- Purpose: to fair the top of a submersible around its entry hatch.
- Coordinates from the bow dome's centre, x forward, y to port, mm. The deck runs from x = −240 to −1720 and to y = ±403, about 1,050 above the datum.
- The hatch ring, 310 in radius, stands at x = −1180. Its hinge foot reaches back to x = −1605, 240 wide.
- Two lifting eyes at x = −1490, y = ±250, outside diameter 110 and 32 thick, need room for shackles.
- Ribs at x = −690, −849 and −1620 carry 20 mm rubber spacers for M6 screws. The front edge is bonded to a rubber collar.
- Two light fairings are bonded on at y = 335 to 400.
- Crew are kept off it. Sun, salt and wash are the loads.
- Three a year.

Everything that stands up through this deck belongs to the steel hull, while the deck hangs on the frame. So nothing may touch, and I make one opening for the lot. A 328 mm radius clears the hatch ring by 18 mm. The opening runs back 656 mm wide to x = −1570, which leaves 62 mm outside each eye for a shackle. A tongue 260 mm wide goes on to −1630 and clears the hinge by 25 mm behind and 10 mm at each side.

The panel is ASA, thermoformed 6 mm thick and drawn upward; the opening is routed afterward, so the tool stays plain. Eight countersunk M6 screws hold it, four on the two forward ribs and four on the rear one.

What remains beside the hatch is a strip 75 mm wide that spans 770 mm between ribs. It carries a fairing, but it would break under a foot.

CAD program (build123d, mm):

```python
"""Hatch deck. Open round the hatch, its hinge and the lifting eyes."""

import math
from collections import namedtuple
from functools import cache
from itertools import product as every
from build123d import *

PORT, STARBOARD, UPPER, LOWER = 1, -1, 1, -1
SIDES, HALVES = (PORT, STARBOARD), (UPPER, LOWER)
Z = Vector(0, 0, 1)
SKIN = 6
SEAM = 1
COLLAR_X = -240
DECK_Y = 403
SPLIT_Z = 10
STATIONS, STRIPS = range(-135, -4560, -70), 40
BEAM_X, HALF_BEAM, BELT_RADII, BELT_ARCS = -1800, 1545, (2760, 4800), (-820, -3450)
BELT = [(-135, 1035), (-260, 1095), (-540, 1235), (-820, 1365), (-1300, 1500), (-3000, 1393), (-3450, 1252), (-3750, 1120), (-3950, 965), (-4150, 745), (-4300, 610), (-4600, 490)]
SECTIONS = {
    UPPER: [(-135, 1045, 370, 740, 840, 965, 520, 85), (-260, 1045, 375, 745, 845, 980, 520, 85), (-820, 1050, 420, 880, 860, 900, 400, 85),
            (-1300, 1050, 430, 880, 900, 930, 380, 105), (-2000, 985, 420, 850, 860, 830, 280, 128), (-3000, 810, 380, 780, 690, 720, 220, 90),
            (-3700, 590, 330, 600, 480, 560, 90, 35), (-4150, 370, 280, 450, 330, 440, 90, 25), (-4600, 160, 230, 340, 160, 380, 90, 25)],
    LOWER: [(-135, -1045, 370, 740, -840, 965, -540, -115), (-260, -1045, 375, 745, -845, 980, -540, -115), (-820, -1065, 600, 880, -1000, 880, -480, -100),
            (-1300, -1050, 700, 930, -1080, 900, -480, -55), (-2000, -1010, 720, 950, -1060, 850, -440, -25), (-3000, -945, 700, 760, -1060, 480, -300, -60),
            (-3700, -895, 620, 560, -1000, 350, -250, -150), (-4150, -850, 490, 450, -930, 390, -330, -200), (-4600, -805, 370, 360, -850, 370, -400, -210)]}
BELT_LEDGE, BELT_CHAMFER, BELT_DRAFT = 70, 50, 2.6
RIDGES = {UPPER: [(-135, 0), (-1500, 0), (-2000, 10), (-2500, 35), (-3000, 65), (-3500, 105), (-3680, 110), (-3850, 45), (-4020, 0), (-4600, 0)],
          LOWER: [(-135, 0), (-1400, 0), (-1900, 12), (-2500, 40), (-3000, 95), (-3500, 205), (-3680, 215), (-3850, 90), (-4020, 0), (-4600, 0)]}
RIDGE_WIDTH = 135
POD_Y = 820
HATCH_X, HATCH_DECK_X, HATCH_CUT_R, HINGE_CUT = -1180, -1720, 328, (-1630, 130)
EYE_WELL_X = -1570
RIBS = (-690, -848.74, -1620, -2300, -2950, -3650, -4400)
MOUNT_H = 20
MOUNT_THREAD = (6, 16.5)
MOUNT_SQUEEZE = 0.5
MOUNTS = {UPPER: [(6, 12, 18, 24, 31, 34), (6, 12, 22, 33), (4, 8, 12, 18, 24, 30, 35), (3, 9, 12, 18, 24, 30, 35), (6, 12, 19, 26, 34), (6, 13, 21, 27, 37), (8, 22, 32, 37)],
          LOWER: [(9, 13, 18, 22, 26, 31, 34), (4, 9, 14, 21, 27, 33), (3, 8, 14, 23, 28, 32, 35), (3, 8, 13, 21, 26, 31, 35), (3, 8, 14, 23, 30, 35), (4, 14, 24, 30, 37), (6, 22, 36)]}
DECK_BEAMS = (-1760, -1960, -2040)
BEAM_MOUNTS = (2, 8)
Bore = namedtuple("Bore", "at along d depth kind sink", defaults=("plain", 0))  # kind: plain, faced (flat-bottomed), tapped or reamed
PITCH = {3: 0.5, 4: 0.7, 5: 0.8, 6: 1, 8: 1.25, 10: 1.5, 12: 1.75, 16: 2, 18: 1, 30: 2}  # M18 and M30 are fine threads
CLEAR = {3: 3.4, 4: 4.5, 5: 5.5, 6: 6.6, 8: 9, 10: 11, 12: 13.5, 16: 17.5}
FAR, POINT = 6000, 0.6  # POINT: the slope of a 118 degree drill point


def noted(builder, **notes):
    """The finished piece, with the sketches and lists that the workshop needs to make it."""
    piece = builder.part
    piece.notes = notes
    return piece


def facing(at, along):
    """The place whose z axis points along the given way."""
    return Plane(origin=at, z_dir=along).location


def outline(points, plane=Plane.XY):
    """A face through points (u, v); a third number rounds that corner."""
    face = Face(Wire.make_polygon([p[:2] for p in points]))
    for u, v, radius in [p for p in points if len(p) > 2]:
        face = face.fillet_2d(radius, [min(face.vertices(), key=lambda corner: math.dist((corner.X, corner.Y), (u, v)))])
    return plane * (face if face.normal_at().Z > 0 else -face)


def chamfered(points):
    """The points (r, z) of a profile; a third number breaks that corner."""
    result = []
    for before, point, after in zip(points[-1:] + points, points, points[1:] + points[:1]):
        result += [bezier([point, other], point[2] / math.dist(point[:2], other[:2])) for other in (before, after)] if len(point) > 2 else [point]
    return result


def spun(profile, arc=360):
    """The solid of a profile (r, z) turned about z."""
    return Solid.revolve(outline(chamfered(profile), Plane.XZ), arc, Axis.Z)


def ruled(rows):
    """The solid through closed rows of points."""
    return Solid.make_loft([Wire.make_polygon(row) for row in rows], ruled=True)


def block(xs, ys, zs):
    return Solid.make_box(*(abs(b - a) for a, b in (xs, ys, zs)), Plane((min(xs), min(ys), min(zs))))


def drill(bores):
    """Takes the bores out of the piece that is being built. A thread is drawn at its major diameter, and its core hole runs three pitches on."""
    tools = []
    for bore in bores:
        r, depth, lead = bore.d / 2, bore.depth, 1 if bore.sink else 2
        wall = [(bore.sink / 2 + lead, -lead), (r, bore.sink / 2 - r)] if bore.sink else [(r, -lead)]
        if bore.kind == "tapped":
            wall += [(r, depth), (r - PITCH[bore.d] / 2, depth)]
            r, depth = r - PITCH[bore.d] / 2, depth + 3 * PITCH[bore.d]
        tools.append(facing(bore.at, bore.along) * spun([(0, -lead), *wall, (r, depth), (0, depth + POINT * r * (bore.kind != "faced"))]))
    if tools:
        add(tools, mode=Mode.SUBTRACT)


def between(rows, x):
    """The values at x on smooth curves through the rows that never overshoot them."""
    rows = sorted(rows)
    k = max(0, min(len(rows) - 2, sum(row[0] <= x for row in rows) - 1))

    def slope(i, c):
        p, q = [(rows[j + 1][c] - rows[j][c]) / (rows[j + 1][0] - rows[j][0]) for j in (max(i - 1, 0), min(i, len(rows) - 2))]
        return 2 * p * q / (p + q) if p * q > 0 else 0

    a, b = rows[k], rows[k + 1]
    h = b[0] - a[0]
    t = (x - a[0]) / h
    return [(1 + 2 * t) * (1 - t) ** 2 * a[c] + t * (1 - t) ** 2 * h * slope(k, c) + t * t * (3 - 2 * t) * b[c] + t * t * (t - 1) * h * slope(k + 1, c) for c in range(1, len(a))]


def bezier(points, t):
    while len(points) > 1:
        points = [(a[0] + (b[0] - a[0]) * t, a[1] + (b[1] - a[1]) * t) for a, b in zip(points, points[1:])]
    return points[0]


def steps(first, last, count):
    return [first + (last - first) * k / count for k in range(count + 1)]


def belt_width(x):
    if BELT_ARCS[1] <= x <= BELT_ARCS[0]:
        radius = BELT_RADII[1 if x < BEAM_X else 0]
        return HALF_BEAM - radius + math.sqrt(radius ** 2 - (x - BEAM_X) ** 2)
    return between(BELT, x)[0]


@cache
def quarter(x, half):
    """The skin's section (y, z) from the centre line to just past the split in the belt."""
    width, (crown, y1, y2, z2, y3, z3, edge), (ridge,) = belt_width(x), between(SECTIONS[half], x), between(RIDGES[half], x)
    ledge = min(BELT_LEDGE, 20 + (belt_width(max(x, BEAM_X)) - BELT[0][1]) / 4)
    flank = [bezier([(0, crown), (y1, crown), (y2, z2), (y3, z3), (width - ledge, edge + half * BELT_CHAMFER)], t) for t in steps(0, 1, STRIPS)]
    flank = [(y, z + half * ridge * math.exp(-((y - POD_Y) / RIDGE_WIDTH) ** 2)) for y, z in flank]
    lean = math.tan(math.radians(BELT_DRAFT))
    face = width - abs(edge - SPLIT_Z) * lean
    belt = [bezier([flank[-1], (face - 27 * lean, edge + half * 27), (face + 10 * lean, edge - half * 10)], 1 - t ** 1.15) for t in steps(1, 0, 9)[1:]]
    return flank + belt + [(width + 30 * lean, SPLIT_Z - half * 30)]


def offset_rows(rows, depth, outward):
    """Rows of points on a surface, moved in by depth. The first and the last row stay in their planes."""
    def strip_normal(i, j):
        return (rows[i + 1][j + 1] - rows[i][j]).cross(rows[i + 1][j] - rows[i][j + 1]).normalized()

    normals = {(i, j): strip_normal(i, j) for i in range(len(rows) - 1) for j in range(len(rows[0]) - 1)}
    sign = math.copysign(1, sum(n.dot(outward) for n in normals.values()))

    def moved(i, j):
        near = [normals[key] for key in every((i - 1, i), (j - 1, j)) if key in normals]
        mean = sum(near, Vector()) / len(near)
        if i in (0, len(rows) - 1):
            mean = Vector(0, mean.Y, mean.Z)
        return rows[i][j] - mean * (sign * depth / mean.length ** 2)

    return [[moved(i, j) for j in range(len(row))] for i, row in enumerate(rows)]


def skin_rows(xs, ys, half):
    """Points on the skin that cover the given x and y with a margin; half 0 runs over the belt from below."""
    stations = [x for x in STATIONS if min(xs) - 105 < x < max(xs) + 105] if max(xs) < COLLAR_X - 70 else [x for x in STATIONS if min(xs) - 105 < x]
    if half == 0:
        sections = [quarter(x, LOWER)[:-1] + [(belt_width(x), SPLIT_Z)] + quarter(x, UPPER)[-2::-1] for x in stations]
    else:
        sections = [[(-y, z) for y, z in quarter(x, half)[:0:-1]] + quarter(x, half) for x in stations]
    inside = [j for j in range(len(sections[0])) if any(min(ys) - 15 < section[j][0] < max(ys) + 15 for section in sections)]
    return [[Vector(x, *point) for point in section[max(inside[0] - 1, 0):inside[-1] + 2]] for x, section in zip(stations, sections)]


def on_skin(x, strip, half):
    """A point on the port skin and the outward normal there; strip counts from the centre line."""
    aft = next(s for s in STATIONS if s <= x)
    fore, j = aft - STATIONS.step, int(strip)
    a, b, c, d = [Vector(s, *quarter(s, half)[k]) for s in (aft, fore) for k in (j, j + 1)]
    t, u = (x - aft) / (fore - aft), strip - j
    inner, outer = a + (c - a) * t, b + (d - b) * t
    return inner + (outer - inner) * u, (c - a + (d - b - c + a) * u).cross(outer - inner).normalized() * half


def mount_place(x, strip, half):
    """Foot and axis of a skin mount that stands on the rib at x."""
    rise = SKIN + MOUNT_H - MOUNT_SQUEEZE
    point, normal = on_skin(x, strip + 0.5, half)
    for _ in range(3):
        point, normal = on_skin(x + normal.X * (rise + sum(MOUNT_THREAD) / 2), strip + 0.5, half)
    return point - normal * rise, normal


def to_side(point, side):
    return Vector(point.X, side * point.Y, point.Z)


Mount = namedtuple("Mount", "rib half foot axis head")
SKIN_MOUNTS = [Mount(x, half, to_side(foot, side), to_side(axis, side), to_side(foot + axis * (SKIN + MOUNT_H - MOUNT_SQUEEZE), side))
               for half in HALVES for x, strips in [*zip(RIBS, MOUNTS[half]), *((x, BEAM_MOUNTS) for x in DECK_BEAMS if half == UPPER)]
               for strip in strips for foot, axis in [mount_place(x, strip, half)] for side in SIDES]


def covers(face, point, pull):
    return face.is_inside(point - pull * point.dot(pull))


def panel(rows, pull, xs, ys, zs=(-FAR, FAR), waste=(), bores=(), wall=SKIN):
    """A formed shell, trimmed square to xs, ys and zs, with the waste routed out and a countersunk hole over each mount."""
    inner, waste = offset_rows(rows, wall, pull), list(waste)
    xs, ys, zs = [(min(pair) + SEAM / 2, max(pair) - SEAM / 2) for pair in (xs, ys, zs)]
    mounts = [m for m in SKIN_MOUNTS if all(low < v < high for v, (low, high) in zip(m.head, (xs, ys, zs))) and not any(covers(face, m.head, pull) for face in waste)]
    bores = [Bore(m.head, -m.axis, CLEAR[6], wall + 3, sink=13.6) for m in mounts] + list(bores)
    with BuildPart() as part:
        add(ruled([a + b[::-1] for a, b in zip(rows, inner)]), clean=False)
        add(block(xs, ys, zs), mode=Mode.INTERSECT, clean=False)
        for face in waste:
            extrude(face, FAR, dir=pull, mode=Mode.SUBTRACT, clean=False)
        drill(bores)
    return noted(part, rows=rows, wall=wall, pull=pull, waste=waste, bores=bores)


def top_panel(xs, ys, half, rim=SPLIT_Z, **cuts):
    """A panel that is drawn from above or from below."""
    return panel(skin_rows(xs, ys, half), Z * half, xs, ys, (rim, half * FAR), **cuts)


with BuildSketch() as opening:
    with Locations((HATCH_X, 0)):
        Circle(HATCH_CUT_R)
    for x, y in (HINGE_CUT, (EYE_WELL_X, HATCH_CUT_R)):
        add(outline([(HATCH_X, -y), (HATCH_X, y), (x, y, 30), (x, -y, 30)]))

result = top_panel((COLLAR_X, HATCH_DECK_X), (-DECK_Y, DECK_Y), UPPER, waste=[opening.face()])
```
